Lower half of a drone's slide-in battery case. Datum: middle of the nose at the seam with the lid; seen from ahead, x right, y back, z up.

- The case is 28 wide and 90 long; its doorway is 28.6 wide, with a floor at z −9.6 and a top at z 9.8.
- Hull rails, inner faces at x ±11.8, lie below z −9.6, with free depth to z −11.3 between them; in the doorway's floor only a keyway beside each rail, x ±10.3 to ±11.8, is as deep. They should guide the pack and stop it going in upside down.
- Contents: two stacked cells, 25 x 50 x 7.5 each, y 24 to 74, from z −8.5; a socket 12 x 7 x 6.4, y 1 to 8, for four blades at 2.5 pitch entering the nose; a charging board, underside z −2.6, with a USB-C port through the right side at y 15.
- The plug pushes the socket back.
- A thumb latch has a 3.4 mm stem at y 82, on a spring that stands at z −8.5. It must stop at z 7.
- Lid screws, 1.4 mm: (±10.2, 3.7), (±10.4, 86.3).
- Keep the cells apart from the latch. 50,000 a year.

A box with many small seats is a moulding, and ABS is stiff and cheap enough to do it with 1 mm walls. The seam runs through the middle of socket and USB port, so both openings are half-holes in the rim and the mould needs no slides there.

The nose is bevelled by 1 mm to find the doorway. Under the floor two pointed runners, 1.5 mm deep, fit between the rails with 0.15 mm of play a side. The lid has none, so an inverted pack meets the doorway with its runners and stops.

Cheeks hold the socket sideways, and a cross rib behind it takes the plug's push. Two ribs carry the charging board. A low rib stops the cells in front; behind them a full bulkhead shuts off the latch.

The latch's spring and stem stand in a tall tube, whose top at z 7 is the stop. Four tongues on the side walls locate the lid, and four bosses take its screws.

The model, in build123d:

```python
"""Battery tray, in the drone's frame: the brief's datum lies at (0, -20, 21) here, with the same axes."""

import math
from build123d import *

RIB = 1.05
RIB_DRAFT = 0.6
GAP = 0.1
TAIL_Y = 60.5
SMALL = (1.4, 1.1, 1.6, 3.1, 3.2)
PACK_HALF = 14
PACK_FROM = -20
PACK_TO = 70
PACK_Z = 21
PACK_H = 19
PACK_WALL = 1
PACK_LEAD_IN = 1
LEAD_IN_ANGLE = 30
PACK_SCREWS, PACK_TONGUES = [(10.2, -16.3), (10.4, 66.3)], (0.8, 58)
CELL = (25, 50, 7.5)
CELL_Y = 29
LATCH_SPAN = (55.7, 68.6)
LATCH_PRESS = 1.5
LATCH_PLAY = 0.15
LATCH_STEM_D = 3.4
CHARGER_Y = -5
CHARGER_RIB_X = 5.8
USB_W, USB_H = 8.94, 3.26  # USB-C receptacle
PLUG_W = 12
PLUG_H = 6.4
PLUG_PITCH = 2.5
PLUG_BLADE = (0.6, 5.6, 3)
SOCKET_L = 7
RUNNER_H, RUNNER_PLAY = 1.5, 0.15  # two runners guide the pack between its rails, and bar it from going in upside down
RAIL_X = 12.3
MODULE_T = 1
PACK_FLOOR, PACK_ROOF = PACK_Z - PACK_H / 2, PACK_Z + PACK_H / 2
RUNNER_X = RAIL_X - RIB / 2 - RUNNER_PLAY  # its outer face
CELL_Z, LATCH_Y = PACK_FLOOR + PACK_WALL, sum(LATCH_SPAN) / 2
LATCH_GUIDE_Z = PACK_ROOF - PACK_WALL - LATCH_PRESS
CUT, COMMON = Mode.SUBTRACT, Mode.INTERSECT


def tan(degrees):
    return math.tan(math.radians(degrees))


def round_about(corners):
    """Each corner with the unit vectors toward its two neighbours, and its radius."""
    points = [Vector(*c[:2]) for c in corners]
    for k, here in enumerate(points):
        yield here, (points[k - 1] - here).normalized(), (points[(k + 1) % len(points)] - here).normalized(), (*corners[k], 0)[2]


def profile(corners, plane=Plane.XY):
    """A face through corners (x, y) or (x, y, radius)."""
    runs, edges = [], []
    for here, back, on, r in round_about(corners):
        half = back.get_angle(on) / 2
        runs.append([here + back * r / tan(half), here + (back + on).normalized() * (r / math.sin(math.radians(half)) - r), here + on * r / tan(half)] if r else [here])
    for run, following in zip(runs, runs[1:] + runs[:1]):
        edges += [Edge.make_three_point_arc(*run)] if len(run) > 1 else []
        edges.append(Edge.make_line(run[-1], following[0]))
    return plane * Face(Wire(edges))


def inset(corners, by):
    """Anticlockwise corners moved inward by one distance, or by one for each."""
    moved = []
    for (here, back, on, r), d in zip(round_about(corners), by if isinstance(by, list) else [by] * len(corners)):
        a, b = Vector(back.Y, -back.X), Vector(-on.Y, on.X)
        p = here + (a + b) * d / (1 + a.dot(b))
        moved.append((p.X, p.Y, r and max(r - d * math.copysign(1, on.cross(back).Z), 0.2)))
    return moved


def symmetric(right):
    """A right half, listed anticlockwise, with its mirror image."""
    return [*right, *((-c[0], *c[1:]) for c in reversed(right) if c[0])]


def oblong(x0, x1, y0, y1, r=0):
    return [(x0, y0, r), (x1, y0, r), (x1, y1, r), (x0, y1, r)]


def level(z):
    return Plane.XY.offset(z)


def across(y):
    """The plane of (x, z) at y."""
    return Plane.XZ.offset(-y)


def lofted(sections, ruled=True):
    with BuildPart() as body:
        loft(sections, ruled=ruled)
    return body.part


def prism(corners, z0, z1, draft=RIB_DRAFT, plane=level):
    """True to its corners at z0, and growing by the draft toward z1."""
    return lofted([profile(corners, plane(z0)), profile(inset(corners, -abs(z1 - z0) * tan(draft)), plane(z1))])


def peg(at, d, z0, z1, draft=RIB_DRAFT):
    """Round, d across at z0, and growing by the draft toward z1."""
    plane, h = Plane((*at, z0), z_dir=(0, 0, z1 - z0)), abs(z1 - z0)
    return Solid.make_cone(d / 2, d / 2 + h * tan(draft), h, plane) if draft else Solid.make_cylinder(d / 2, h, plane)


def pilot_hole(at, d, z0, z1):
    """A cored hole for a thread-forming screw, d across at its mouth z0."""
    return peg(at, d, z0, z1, -0.55)


def rib(x0, x1, y0, y1):
    """The plan of a rib along x (y0 == y1) or along y (x0 == x1)."""
    return oblong(x0, x1, y0 - RIB / 2, y1 + RIB / 2) if y0 == y1 else oblong(x0 - RIB / 2, x1 + RIB / 2, y0, y1)


def both(*shapes):
    """Features of the right side, and their mirror images on the left."""
    return [*shapes, *(s.mirror(Plane.YZ) for s in shapes)]


def pairs(points):
    return [(side * x, y) for x, y in points for side in (1, -1)]


def pack_body(side, depth):
    """The upper (1) or lower (-1) half of the case; its nose is bevelled all round, to find the doorway."""
    run, top = PACK_LEAD_IN / tan(LEAD_IN_ANGLE), PACK_H / 2
    plan = symmetric([(PACK_HALF - PACK_LEAD_IN, PACK_FROM), (PACK_HALF, PACK_FROM + run), (PACK_HALF, PACK_TO, 2)])
    bevel = [(PACK_FROM + run + 1 / tan(LEAD_IN_ANGLE), top + 1), (PACK_FROM - run, top - 2 * PACK_LEAD_IN)]
    elevation = [*((y, PACK_Z + z) for y, z in bevel), *((y, PACK_Z - z) for y, z in bevel[::-1]), (PACK_TO + 5, PACK_Z - top - 1), (PACK_TO + 5, PACK_Z + top + 1)]
    with BuildPart() as body:
        add(prism(inset(plan, depth), PACK_Z, PACK_Z + side * (top - depth), -RIB_DRAFT))
        extrude(profile(inset(elevation, depth), Plane.YZ), 20, both=True, mode=COMMON)
    return body.part


def pack_ports():
    """The flared window for the plug's blades, and the charging port in the right side."""
    w, h = 2 * PLUG_PITCH - 0.4, PLUG_BLADE[2] / 2 + 0.5
    window = oblong(-w, w, PACK_Z - h, PACK_Z + h, 0.6)
    usb_w, usb_h = USB_W / 2 + 0.15, USB_H / 2 + 0.15
    return [lofted([profile(inset(window, -grow), across(PACK_FROM + along)) for along, grow in ((-0.3, 0.6), (0.6, 0), (PACK_WALL + 0.3, 0))]),
            prism(oblong(CHARGER_Y - usb_w, CHARGER_Y + usb_w, PACK_Z - usb_h, PACK_Z + usb_h, usb_h - 0.2), PACK_HALF - PACK_WALL - 0.3, PACK_HALF + 1, 0, Plane.YZ.offset)]


def pack_tongues():
    """Four tongues on the tray's wall reach into the lid and locate it."""
    inner, root = PACK_HALF - PACK_WALL - 0.05, PACK_FLOOR + PACK_WALL / 2
    tongue = lambda y, top, out: prism(oblong(inner - RIB, inner + out, y, y + 2.4), top, root)
    return both(*(tongue(y, *size) for y in PACK_TONGUES for size in ((PACK_Z + 1.5, 0), (PACK_Z, 0.4))))


def pack_half(side, *features):
    """A half of the case with its ribs. A bulkhead shuts the room of cells and module off from the latch's."""
    inner, root = PACK_FROM + PACK_WALL, PACK_Z + side * PACK_H / 2
    board = PACK_Z - USB_H / 2 - MODULE_T * (side < 0)
    behind_socket, bulkhead = inner + SOCKET_L + RIB / 2 + GAP, CELL_Y + CELL[1] / 2 + RIB / 2 + 0.25
    with BuildPart() as inside:
        add(both(prism(rib(3.2, 3.2, inner - 0.5, behind_socket), PACK_Z + side * PLUG_H / 2, root),
                 prism(rib(CHARGER_RIB_X, CHARGER_RIB_X, behind_socket, CHARGER_Y + 3), board, root)))
        add([prism(rib(-PLUG_W / 2 - 1, PLUG_W / 2 + 1, behind_socket, behind_socket), PACK_Z + side * 2, root), prism(rib(-PACK_HALF, PACK_HALF, bulkhead, bulkhead), PACK_Z, root), *features])
        add(pack_body(side, PACK_WALL / 2), mode=COMMON)
    with BuildPart() as half:
        add(pack_body(side, 0))
        add(pack_body(side, PACK_WALL), mode=CUT)
        add(inside.part)
        add(pack_ports(), mode=CUT)
    return half.part


def runner():
    """Pointed at its nose, in plan and in side view."""
    y0, run, tip = PACK_FROM + 3, RUNNER_H / tan(LEAD_IN_ANGLE), PACK_FLOOR - RUNNER_H
    x0, x1 = RUNNER_X - RIB, RUNNER_X
    plan = [(x0 + 0.2, y0), (x1 - 0.35, y0), (x1, y0 + run), (x1, TAIL_Y), (x0, TAIL_Y), (x0, y0 + run)]
    return prism(plan, PACK_FLOOR, tip, -RIB_DRAFT) & prism([(y0 - 0.3, PACK_FLOOR + 0.1), (y0 + run + 0.3, tip - 0.1), (TAIL_Y + 1, tip - 0.1), (TAIL_Y + 1, PACK_FLOOR + 0.1)], 0, PACK_HALF, 0, Plane.YZ.offset)


_, pilot, _, _, boss = SMALL
inner, cell_stop, bore = PACK_FROM + PACK_WALL, CELL_Y - CELL[1] / 2 - RIB / 2 - 0.25, LATCH_STEM_D + 2 * LATCH_PLAY
cheeks = both(prism(oblong(PLUG_W / 2 + GAP, PLUG_W / 2 + GAP + RIB, inner - 0.5, inner + SOCKET_L + 0.5), PACK_Z - 2, PACK_FLOOR))
with BuildPart() as tray:
    add(pack_half(-1, *cheeks, prism(rib(-PACK_HALF, PACK_HALF, cell_stop, cell_stop), CELL_Z + 2.4, PACK_FLOOR), *(peg(at, boss, PACK_Z, PACK_FLOOR) for at in pairs(PACK_SCREWS))))
    add([*pack_tongues(), *both(runner()), peg((0, LATCH_Y), bore + 2.2, LATCH_GUIDE_Z, CELL_Z)])
    add([peg((0, LATCH_Y), bore - 0.15, CELL_Z, LATCH_GUIDE_Z + 0.1, 0.5), *(pilot_hole(at, pilot, PACK_Z, PACK_Z - 4.8) for at in pairs(PACK_SCREWS))], mode=CUT)

result = tray.part
```
